This piece steers the drive wheel of a pallet truck. It sits on the wheel's gear case, hangs from a slewing bearing and is turned by a pinion. Heights are above the case's top; radii are from the steering axis.

- Gear case, on one side of the axis, its top from 40 to 114 out: four M10 threads at 67 and 93 out, 22 to either side; two 8 mm dowels at 78 out, 48 to either side.
- Slewing bearing: underside at height 23. Inner ring bore 80, eight M6 screws on radius 48.5, the first at 22.5°. The outer ring, diameter 122 to 165, stands still.
- Two equal pinions, for motor and encoder: module 2.5, 18 teeth, 20°, axes at 135, teeth from height 2 to 20. Ratio 5:1.
- An M8 stop screw at radius 96, 90° anticlockwise from the case's side, seen from above.
- Leads of 12, 7, 6 and 5 mm pass down the axis.
- Torque 108 Nm, peak 220; wheel load 5.6 kN upward on the axis. Driving, the wheel also pushes along its track with up to 2.4 kN, at the floor, 355 below the case's top.
- 120 a year.

Ratio and centre distance give 90 teeth of module 2.5: pitch diameter 225, 230 over the tips. I put gear, bearing seat and case flange in one piece, so nothing can slip between them.

At 220 Nm the teeth carry 220 / 0.1125 = 2.0 kN over 18 of width. Quenched and tempered 42CrMo4 takes that without hardening after hobbing.

The disc is 20 thick. A raised seat of 112 diameter lifts the bearing by 3 and touches only its inner ring. Above it a spigot of 79.96, 5 high, centres the ring. The M6 threads go through from the seat.

The still outer ring passes only 3 above the disc, and the M10 screws partly lie under it. Their heads are therefore countersunk. The wheel load pries at them with about 5.6 × 40/40 = 5.6 kN, or 1.4 kN each. The wheel's push pries harder, about the disc's rim 74 to the side of the screws' middle: 2.4 × 355/74 = 11.5 kN, or 2.9 kN each. Together that is 4.3 kN each, and about 5 on the worst one, well under the 20 kN to which an M10 can be tightened. The dowels carry the steering torque.

A 64 bore lets the leads through.

The model, in CadQuery:

```python
"""Turntable."""

import math
import cadquery as cq


def polar(r, angle):
    return r * math.cos(math.radians(angle)), r * math.sin(math.radians(angle))


def ring_of(r, count, first=0):
    return [polar(r, first + 360 * k / count) for k in range(count)]


SIDES = (1, -1)
CLEAR = {3: 3.4, 4: 4.5, 5: 5.5, 6: 6.6, 8: 9, 10: 11, 12: 13, 16: 17.5, 22: 22.5}
SINK = 2.24  # ISO 10642 head over thread diameter
PLAY = 0.04  # the spigot under the bearing's bore
PRESS = 0.03  # a dowel's slip hole over the dowel
LEAD_IN = 0.5
STEERING = (2.5, 18, 90)
BACKLASH = 0.06  # modules, off each gear
TABLE_T = 20
TABLE_SCREWS = [(x, s * 22) for x in (67, 93) for s in SIDES]
TABLE_DOWELS = [(78, s * 48) for s in SIDES]
SLEW = (80, 165, 22)
SLEW_INNER = ring_of(48.5, 8, 22.5)
STOP_R = 96


def tip_d(module, teeth):
    return module * (teeth + 2)


def half_section(edge=0.5):
    """The sketch of a turned piece, to be revolved about Z."""
    rim, shoulder, spigot, bore = tip_d(*STEERING[::2]) / 2, 112 / 2, (SLEW[0] - PLAY) / 2, 64 / 2
    top = TABLE_T + 8
    return (
        cq.Workplane("XZ")
        .polyline(
            [
                (rim - edge, 0),
                (rim, edge),
                (rim, TABLE_T - edge),
                (rim - edge, TABLE_T),
                (shoulder, TABLE_T),
                (shoulder, TABLE_T + 3 - edge),
                (shoulder - edge, TABLE_T + 3),
                (spigot, TABLE_T + 3),
                (spigot, top - edge),
                (spigot - edge, top),
                (bore + edge, top),
                (bore, top - edge),
                (bore, edge),
                (bore + edge, 0),
            ]
        )
        .close()
    )


def tooth_gaps(module, teeth):
    """What the hob takes from a 20 degree involute gear; a tooth stands on +X."""
    pitch, pressure = module * teeth / 2, math.radians(20)
    base, root, tip = pitch * math.cos(pressure), pitch - 1.25 * module, pitch + 1.05 * module
    low = pitch - module

    def involute(a):
        return math.tan(a) - a

    def half(r):
        return math.degrees((math.pi / 2 + BACKLASH) / teeth - involute(pressure) + involute(math.acos(base / r)))

    gap = (
        cq.Workplane("XY", origin=(0, 0, -1))
        .moveTo(*polar(tip, -half(tip)))
        .threePointArc(polar(pitch, -half(pitch)), polar(low, -half(low)))
        .lineTo(*polar(root, -0.62 * half(low)))
        .lineTo(*polar(root, 0.62 * half(low)))
        .lineTo(*polar(low, half(low)))
        .threePointArc(polar(pitch, half(pitch)), polar(tip, half(tip)))
        .close()
        .extrude(TABLE_T + 2)
        .val()
    )
    return cq.Workplane("XY").polarArray(0, 180 / teeth, 360, teeth).eachpoint(lambda loc: gap.moved(loc))


gear = half_section().revolve(360, (0, 0, 0), (0, 1, 0))

table = cq.Workplane("XY", origin=(0, 0, TABLE_T))
gear = gear.copyWorkplane(table).pushPoints(TABLE_SCREWS).cskHole(CLEAR[10], SINK * 10 + 0.4, 90)

shoulder = cq.Workplane("XY", origin=(0, 0, TABLE_T + 3))
for d, points in ((6, SLEW_INNER), (8, [(0, STOP_R)]), (8 + PRESS, TABLE_DOWELS)):
    gear = gear.copyWorkplane(shoulder).pushPoints(points).hole(d)

# Chamfers at both ends of the dowel holes
gear = (
    gear.edges("%CIRCLE")
    .filter(lambda e: abs(e.radius() - (8 + PRESS) / 2) < 0.001)
    .chamfer(LEAD_IN)
)

gear = gear.cut(tooth_gaps(*STEERING[::2]))

result = gear
```
